Job: hold an encoder's circuit board square and at the right height behind a small motor. Heights count from the motor's rear face, positions from the shaft's axis.

- Rear face: a 12 mm hole on the axis, free for 4.5 mm down, and two M2.5 threads at (±11, 0).
- Board: underside at 9.6 mm, 1.2 mm thick. Holes of 2.5 mm at (11, 12.5) and (-11, -12.5), and of 1.7 mm at (-11, 12.5) and (11, -12.5).
- Turning parts: a sleeve 7.6 mm across runs through to the motor. From 2.15 mm up it widens to 12 mm, and a glass disc 27.5 mm across turns between 7.35 and 7.85 mm.
- A cover goes over everything. Four bosses inside it come to 15.97 mm from the axis at the rear face, lean inward by 1.5° above it, and need centring.

The reader under the board tolerates ±0.25 mm of gap error from all pieces together. The case reaches about 73 °C. Quantity: 30,000 a year.

Height is what counts here, so the material must not swell or creep. PBT with 30% glass takes up little moisture and stands 73 °C easily. One moulding does the whole job.

A round plate, 31.7 mm across and 1.6 mm thick, lies on the motor. Its 11.9 mm spigot, 1.5 mm long, centres it in the hole, and its rim centres the cover's bosses with 0.08 mm of play at its upper edge. The bore narrows to 8.4 mm, which leaves 0.4 mm round the sleeve.

Four posts rise to 9.6 mm with 1° draft. Two have 1.9 mm holes for thread-forming screws. The other two end in 1.5 mm pegs that place the board. The thicker posts pass the disc with about 0.66 mm to spare. All four posts stand mostly outside the plate's circle, so it grows small round ears under them.

Two 2.9 mm holes take the M2.5 screws.

The model, in build123d:

```python
"""Encoder base. z = 0 lies on the rear cap. Its spigot centres it there, and its rim centres the cover."""

import math
from build123d import *

LEAD_IN = 0.3
M25_CLEAR = 2.9
REAR_HOLE_D = 12  # in the motor's rear face; takes the spigot
BASE_D, BASE, BASE_SPIGOT, BASE_BORE = 31.7, 1.6, 1.5, 8.6
BASE_SCREWS = [(11, 0), (-11, 0)]
BOARD_SCREWS, BOARD_PEGS = [(11, 12.5), (-11, -12.5)], [(-11, 12.5), (11, -12.5)]
BOARD_POST_D, PEG_POST_D, BOARD_PILOT_D, BOARD_PEG_D = 4.4, 2.8, 1.9, 1.5
BOARD_HEIGHT = 9.6  # over the rear cap
BOARD = 1.2
LOW = (Align.CENTER, Align.CENTER, Align.MIN)


def slope(degrees):
    return math.tan(math.radians(degrees))


def ring_of(points):
    """The body that an (r, z) outline sweeps about z; a third number rounds that corner."""
    with BuildPart() as ring:
        with BuildSketch(Plane.XZ) as section:
            Polygon(*[p[:2] for p in points], align=None)
            for r, z, radius in (p for p in points if len(p) > 2):
                fillet(section.vertices().sort_by_distance((r, z, 0))[0], radius)
        revolve(axis=Axis.Z)
    return ring.part


post = BOARD_HEIGHT - BASE
with BuildPart() as base:
    with BuildSketch():
        Circle(BASE_D / 2)
        with Locations(*BOARD_SCREWS, *BOARD_PEGS):
            Circle(BOARD_POST_D / 2 + 0.4)
    extrude(amount=BASE)
    spigot = REAR_HOLE_D / 2 - 0.05
    add(ring_of([(0, 0), (0, -BASE_SPIGOT), (spigot - LEAD_IN, -BASE_SPIGOT), (spigot, LEAD_IN - BASE_SPIGOT), (spigot, 0)]))
    for places, d in ((BOARD_SCREWS, BOARD_POST_D), (BOARD_PEGS, PEG_POST_D)):
        with Locations(*[(x, y, BASE) for x, y in places]):
            Cone(d / 2 + post * slope(1), d / 2, post, align=LOW)
    with Locations(*[(x, y, BOARD_HEIGHT) for x, y in BOARD_PEGS]):
        Cone(BOARD_PEG_D / 2, BOARD_PEG_D / 2 - 0.1, BOARD + 0.4, align=LOW)
    with Locations((0, 0, -BASE_SPIGOT)):
        Cone(BASE_BORE / 2 - 0.1, BASE_BORE / 2, BASE + BASE_SPIGOT, align=LOW, mode=Mode.SUBTRACT)
    with Locations(*BASE_SCREWS):
        Hole(M25_CLEAR / 2)
    with Locations(*BOARD_SCREWS):
        Cone(BOARD_PILOT_D / 2 - 0.09, BOARD_PILOT_D / 2, BOARD_HEIGHT, align=LOW, mode=Mode.SUBTRACT)

result = base.part
```
